This is the lower half of a hi-hat stand's pull rod, which the pedal draws down by 50 mm; 20,000 a year. Heights are above the floor with the pedal up.

- Bottom: a chain connector, tapped M6 from 142 to 149, locked by a 6 mm high M6 nut on top of it.
- Top: an M6 coupling nut starts at 479, locked by a 3 mm nut below it. The upper rod's end reaches down to 489 inside it.
- A 2 × 12 mm spring pin crosses the rod at 268.6. It takes the return spring's 73 N, and up to 300 N if the pedal is stamped to its stop without cymbals.
- A plastic guide of 6.3 mm bore sits at 164.

The chain pulls with up to 300 N from a pin at 136. At full stroke it leans 7.6°, at rest 11° the other way. Millions of strokes, some grease, no seals.

Bending decides the steel, not the pull. At full stroke the leaning chain pushes 40 N sideways, 78 mm below the guide. That is 3.1 N·m, or 145 MPa in a 6 mm rod, against some 10 MPa from the pull. Medium-carbon C45 has the margin, and 6 mm runs in the guide with 0.3 of play.

The rod spans 142.5 to 488, so it is 345.5 long. That gives 6.5 mm of thread in the connector and 9 in the coupling, and stops 1 mm short of the upper rod. Each end is threaded for 15 mm, enough for its lock nut as well.

The cross hole is 2 mm, 126.1 from the lower end, and the spring pin holds itself in it.

Straightened wire is cut, chamfered, threaded, drilled and zinc plated. The lower thread bends at every stroke, so its life needs a test.

CAD program (CadQuery, mm):

```python
"""Lower rod, upright. Its lower end is at z = 0, which is 142.5 above the floor with the pedal up."""

import cadquery as cq

ROD_D = 6
ROD_Z = 142.5
COUPLING_Z = 479
ROD_BITE = 9
LOWER_ROD_L = COUPLING_Z + ROD_BITE - ROD_Z
BUSH_T = 2
SPRING_TOP = 264
WASHER_T = 1.6
CROSS_PIN_D = 2
CROSS_PIN_Z = SPRING_TOP + BUSH_T + WASHER_T + CROSS_PIN_D / 2


def rod(length):
    return cq.Workplane("XY").circle(ROD_D / 2).extrude(length).edges("%CIRCLE").chamfer(0.5)


cross_hole = (
    cq.Workplane("YZ", origin=(0, 0, CROSS_PIN_Z - ROD_Z))
    .circle(CROSS_PIN_D / 2)
    .extrude(ROD_D, both=True)
)

result = rod(LOWER_ROD_L).cut(cross_hole)
```
